This part closes the rear of a 20 mm air cylinder and stops the piston on its return. Take the face toward the piston as zero and measure rearward.

The 20 mm bore runs to 7.9 mm, then widens to 21 mm over a 30° cone. A 21 mm bore circlip stands with its inner face at 11 mm and must always find its groove. An O-ring 17 × 1.5 does the sealing, and it has to pass the 21 mm seat and the circlip's groove unharmed.

The piston lands at zero on a rubber washer 15 mm across. A button 9 mm across sticks out 2 mm beyond that washer.

Air at up to 8 bar pushes the cap out with 251 N. Fitters must be able to draw it out from behind when they change seals. Yearly need: 5,000.

The load is low and the shape is round, so the cap is turned from 6061-T6 and anodised.

It has two diameters. A 19.92 mm spigot, 8 mm long, enters the bore and seals there. A 20.92 mm collar is shut in between the cone and the circlip, with 0.2 mm of float so that the clip always snaps in. The O-ring is smaller than the 21 mm seat, so it passes the clip's groove without touching it. Its groove has a 17.6 mm root, which leaves 1.2 mm for the 1.5 mm cord, a squeeze of 20%.

A recess 11 mm across and 2.6 mm deep clears the button by 0.6 mm. The ring of face around it takes the washer.

For removal there is a blind M4 hole in the rear. It stops 1.6 mm short of the recess, so no air gets through.

The part in FreeCAD (millimetres):

```python
"""End cap. The face toward the piston lies on z = 0; the collar is shut in between the body's cone and the circlip."""

import math
import FreeCAD as App
import Part
from FreeCAD import Vector

M4 = 4
M4_CORE = 3.3
DRILL_POINT = 140  # carbide drills
SEAL_LEAD = 30  # angle of the lead-ins that seals pass
BORE_D = 20
CAP_SEAT_D = 21  # for the cap's collar; the O-ring passes this seat and the circlip's groove without touching
CAP_L, CAP_SPIGOT_L, CAP_PLAY = 11, 8, 0.08  # the spigot enters the bore and seals there
CAP_RING_ROOT = 17.6
CAP_RING_W = 2
CAP_RING_AT = 4
CAP_THREAD, CAP_DRILL = 5, 6.2  # M4 hole to pull the cap by
CAP_RECESS_D, CAP_RECESS_L = 11, 2.6  # room for the piston's button


def tan(angle):
    return math.tan(math.radians(angle))


CAP_STEP = (CAP_SEAT_D - BORE_D) / 2
CAP_CONE = CAP_STEP / tan(SEAL_LEAD)


def turned(*outline):
    """Revolves a half section, given as (diameter, z), about Z."""
    points = [Vector(d / 2, 0, z) for d, z in outline]
    half = Part.Face(Part.makePolygon(points + points[:1]))
    return half.revolve(Vector(0, 0, 0), Vector(0, 0, 1), 360)


def point(d):
    """The length of a drill's point."""
    return d / 2 / tan(DRILL_POINT / 2)


def tapped_hole(d, core, thread, drill):
    """A blind tapped hole that runs from z = 0 down."""
    return turned((0, 0), (d, 0), (d, -thread), (core, -thread), (core, -drill), (0, -drill - point(core)))


def groove(outside, root, start, width):
    """The room of a ring groove."""
    return turned((root, start), (outside, start), (outside, start + width), (root, start + width))


spigot, collar = BORE_D - CAP_PLAY, CAP_SEAT_D - CAP_PLAY
plug = turned((0, 0), (spigot - 2 * CAP_STEP, 0), (spigot, CAP_CONE), (spigot, CAP_SPIGOT_L),
              (collar, CAP_SPIGOT_L + CAP_CONE), (collar, CAP_L), (0, CAP_L))
ring_groove = groove(CAP_SEAT_D, CAP_RING_ROOT, CAP_RING_AT, CAP_RING_W)
hole = tapped_hole(M4, M4_CORE, CAP_THREAD, CAP_DRILL)
cap = plug.cut(ring_groove)
cap = cap.cut(Part.makeCylinder(CAP_RECESS_D / 2, CAP_RECESS_L))
cap = cap.cut(hole.translated(Vector(0, 0, CAP_L)))

result = cap
Part.show(result)
```
